- A fixed axle for the narrow wheels of a mower's track: the front idler and the carrier roller.
- Datum: the wheel's mid-plane.
- Two upright walls face each other at ±30 mm, each with a 10.5 mm hole. An M10 bolt passes through each wall and reaches 13 to 17 mm into the axle.
- Two ball bearings, 20 x 47 x 14 mm, have their outer faces at ±26.
- A collar, 3.8 mm long with a bore of 19.98 mm, sits outside each bearing. The bolts must clamp collars and inner rings tight.
- The wheel has to drop in between the walls when assembled.
- Worst load: 4.85 kN across the axle, at peak pull in reverse.
- 1,200 a year, in mud and water.

The clamping decides the lengths. A 25 mm middle, 24 mm long, gives each inner ring a shoulder to press on. The 20.01 mm seats run out to ±29.7, just 0.1 mm short of the collars' ends. The bolts therefore squeeze collar, ring and shoulder, not the axle's end, and the wheel still has 0.2 mm a side to slip in.

Each end has an M10 thread 20 mm deep, enough for the longest bolt. The two drillings stop about 6 mm apart.

Each bearing passes on 2.43 kN, 11 mm from the wall. The seat with its threaded bore bends with 2,430 x 11 / 736 = 36 MPa. The end isn't let into the wall, so friction must hold it: a fully tightened 8.8 bolt, about 25 kN, gives 3.8 kN at a coefficient of 0.15.

C45 bright bar is turned one end at a time, then zinc plated.

CAD program (build123d, mm):

```python
"""Short axle."""

from math import acos, atan2, cos, degrees, dist, radians, sin
from build123d import *

FORK_GAP = 60
BEARING_BORE = 20
BEARING_WIDTH = 14
COLLAR_WIDTH = 4
AXLE_D = 25
AXLE_THREAD = 20
AXLE_PILOT = 25
WALL_PLAY = 0.2


def polar(r, angle, centre=(0, 0)):
    return centre[0] + r * cos(radians(angle)), centre[1] + r * sin(radians(angle))


def wrapped(circles):
    """The line that a string takes anticlockwise round circles (x, y, r); r < 0 is a hollow, r = 0 a corner."""
    pairs = list(zip(circles, circles[1:] + circles[:1]))
    normals = [degrees(atan2(b[1] - a[1], b[0] - a[0]) - acos((a[2] - b[2]) / dist(a[:2], b[:2]))) for a, b in pairs]
    edges = []
    for k, (a, b) in enumerate(pairs):
        came, goes = normals[k - 1], normals[k]
        turn = (goes - came) % 360 - 360 * (a[2] < 0)
        if a[2]:
            edges.append(Edge.make_three_point_arc(*[polar(a[2], came + turn * f, a) for f in (0, 0.5, 1)]))
        edges.append(Edge.make_line(polar(a[2], goes, a), polar(b[2], goes, b)))
    return Wire(edges)


def hull(*circles):
    return Face(wrapped(list(circles)))


def outline(*corners):
    """A polygon; a corner (x, y, r) is rounded."""
    corners = list(corners)
    if sum(a[0] * b[1] - a[1] * b[0] for a, b in zip(corners, corners[1:] + corners[:1])) < 0:
        corners.reverse()
    circles = []
    for before, here, after in zip(corners[-1:] + corners, corners, corners[1:] + corners[:1]):
        r, p = here[2] if len(here) > 2 else 0, Vector(here[:2])
        u, v = (Vector(before[:2]) - p).normalized(), (Vector(after[:2]) - p).normalized()
        centre = p + (u + v) * (r / abs(u.cross(v).Z)) if r else p
        circles.append((centre.X, centre.Y, r if v.cross(u).Z > 0 else -r))
    return hull(*circles)


def profile(*corners):
    """Half the section of a round piece, from corners (diameter, z); a third number chamfers the corner."""
    p, points = [Vector(c[0] / 2, c[1]) for c in corners], []
    for k, c in enumerate(corners):
        points += [p[k] + (q - p[k]).normalized() * c[2] for q in (p[k - 1], p[(k + 1) % len(p)])] if len(c) > 2 else [p[k]]
    return Plane.XZ * outline(*[(q.X, q.Y) for q in points])


AXLE_SEAT = BEARING_BORE + 0.01


def hub_half(gap):
    return gap / 2 - COLLAR_WIDTH


gap = FORK_GAP

end, shoulder = gap / 2 - WALL_PLAY - 0.1, hub_half(gap) - BEARING_WIDTH
half = [(AXLE_D, shoulder), (AXLE_SEAT, shoulder), (AXLE_SEAT, end, 0.8), (10, end), (10, end - AXLE_THREAD), (8.5, end - AXLE_THREAD), (8.5, end - AXLE_PILOT), (0, end - AXLE_PILOT - 1.5)]
with BuildPart() as shaft:
    revolve(profile(*half, *[(d, -z, *rest) for d, z, *rest in half[::-1]]))

result = shaft.part
```
